- Anchors the rear eye of a small linear actuator to the forearm splint of a powered hand brace, and is moved along the splint to set the stroke's effect.
- Datum: a 3.4 mm hole in a flat nylon rail, over a stainless bar tapped M3 that is let into the rail from inside; more holes follow at 10 mm pitch. Two ribs, 1.5 mm high, run along the row. Their inner sides are hollowed to a 3 mm radius: they stand 13.0 mm apart at the top and 7.8 mm at the foot.
- Pivot: 16 mm above the rail and 2 mm behind the hole, across the rail. Eye 8 mm wide, with a 0.8 mm washer each side, on a 4 mm bush 14 mm long that a screw clamps endwise.
- The actuator's body, 18 mm high and 15 mm wide, begins 7 mm ahead of the pivot. It leans from −1° to 7° away from the rail.
- Load: 42 N along the rail, both ways.
- Sweat; 30 a year.

The load runs along the rail 16 mm above it, so two upright ears take it edge-on. A U folded from 1.5 mm stainless sheet gives both ears and the foot in one piece. At the bend the stress is 42 × 13 / (2 × 1.5 × 10² / 6) = 11 MPa.

The ears stand 10.2 mm apart: eye, two washers and 0.6 mm of play. Outside they measure 13.2 mm, but the bends, of 3 mm outer radius, are only 12.4 mm across at the height of the ribs' tops. That fits between the ribs with 0.3 mm a side, so one screw is enough to keep the bracket square. The 13.2 mm is also less than the 14 mm bush, so the pivot screw can't squeeze the ears.

Each ear is 10 mm long at its foot and narrows to 8 mm above. Straight ears would touch the actuator's body as it leans.

The blank is laser-cut and folded over a mandrel. The 4.1 mm pivot holes are drilled afterwards, so that they line up.

The model, in CadQuery:

```python
"""Actuator bracket."""

import cadquery as cq

REAR_X, REAR_Z = 46, 45  # rear pivot of the actuator
PIVOT_PLAY = 0.3
RAIL_X = 30
RAIL_FIRST_HOLE, RAIL_PITCH, RAIL_HOLES, RAIL_HOLE_D = 7, 10, 5, 3.4
PIN_HOLE_D = 4.1
WASHER_T = 0.8
REAR_EYE_W = 8
BRACKET_T, BRACKET_BEND_R, BRACKET_H, BRACKET_EAR_R, BRACKET_SHOULDER, BRACKET_WAIST = 1.5, 1.5, 10, 4, 5, 10
BRACKET_Z = RAIL_FIRST_HOLE + (RAIL_HOLES - 1) * RAIL_PITCH
BRACKET_GAP = REAR_EYE_W + 2 * (WASHER_T + PIVOT_PLAY)
BRACKET_PIN = (REAR_Z - BRACKET_Z, REAR_X - RAIL_X)  # along the rail, and above it


def bracket_ear():
    """One ear above its bend, on the +x side: its outline runs along the rail and up from it."""
    root, (x, y) = BRACKET_T + BRACKET_BEND_R, BRACKET_PIN
    plane = cq.Workplane("YZ", origin=(BRACKET_GAP / 2, 0, 0))
    eye = plane.moveTo(x, y).circle(BRACKET_EAR_R).extrude(BRACKET_T)
    return (
        plane.polyline([(-BRACKET_H / 2, root), (BRACKET_H / 2, root), (BRACKET_H / 2, BRACKET_SHOULDER), (x + BRACKET_EAR_R, BRACKET_WAIST), (x + BRACKET_EAR_R, y), (x - BRACKET_EAR_R, y)])
        .close()
        .extrude(BRACKET_T)
        .edges("|X")
        .filter(lambda e: BRACKET_SHOULDER - 1 < e.Center().z < BRACKET_WAIST + 1)
        .fillet(3)
        .union(eye)
    )


root, ear = BRACKET_T + BRACKET_BEND_R, bracket_ear()
low = (True, True, False)
inside = (
    cq.Workplane("XY", origin=(0, 0, BRACKET_T))
    .box(BRACKET_GAP, BRACKET_H, 4 * root, centered=low)
    .edges("|Y and <Z")
    .fillet(BRACKET_BEND_R)
)
channel = (
    cq.Workplane("XY")
    .box(BRACKET_GAP + 2 * BRACKET_T, BRACKET_H, 4 * root, centered=low)
    .edges("|Y and <Z")
    .fillet(root)
    .cut(inside)
    .intersect(cq.Workplane("XY").box(2 * BRACKET_GAP, 2 * BRACKET_H, root, centered=low))
)
rail_hole = cq.Workplane("XY").circle(RAIL_HOLE_D / 2).extrude(root, both=True)
pin_hole = cq.Workplane("YZ").moveTo(*BRACKET_PIN).circle(PIN_HOLE_D / 2).extrude(BRACKET_GAP, both=True)

result = channel.union(ear).union(ear.mirror("YZ")).cut(rail_hole).cut(pin_hole)
```
